Heat from one phase of a motor drive, about 1.7 W, passes from the circuit board into an aluminium shelf. This part fills the gap between them.

Given:
- The gap is 1.5 mm, set by metal lands, and may vary by 0.1 mm.
- The recess in the shelf is 16 mm wide and 23 mm long, open at one end, with corner radii of 7.5 mm at the closed end. The heat enters around a point 12 mm from its closed end.
- The board is 1.6 mm FR4, screwed down on both sides of the recess, 23 mm apart. It must not be bowed noticeably.
- Copper on the board is live, up to about 50 V; the shelf is earthed.

Wanted: a temperature drop of no more than 5 K, and a part that stays put while the board is fitted. 30,000 a year.

The gap varies and the board is thin, so the filler must be soft, and it must insulate. I choose a very soft ceramic-filled silicone of 3 W/mK, die cut from sheet and self-adhesive on one side.

At 2 mm thick it is squeezed 25% in the nominal gap, and between 20% and 30% at the gap's limits, so it always touches both sides.

The 5 K limit needs at least 1.7 x 0.0015 / (3 x 5) m², or 170 mm². A pad of 20 x 14 mm, with 6 mm corner radii to clear the recess's rounded end, has about 250 mm² and drops 3.4 K. It leaves 1 mm on each side of the recess, and the open end, for the silicone to spread into. Without that room a soft pad would act as a stiff one and push the board up.

The model, in OpenSCAD:

```openscad
// Thermal pad.

$fn = 96;

PAD = [20, 14, 6];  // length, width, corner radius
PAD_T = 2;
outline = PAD;
thickness = PAD_T;

module rectangle_rounded(length, width, radius) {
    offset(r = radius)
        square([length - 2 * radius, width - 2 * radius], center = true);
}

module sheet() {
    linear_extrude(height = thickness)
        rectangle_rounded(outline[0], outline[1], outline[2]);
}

sheet();
```
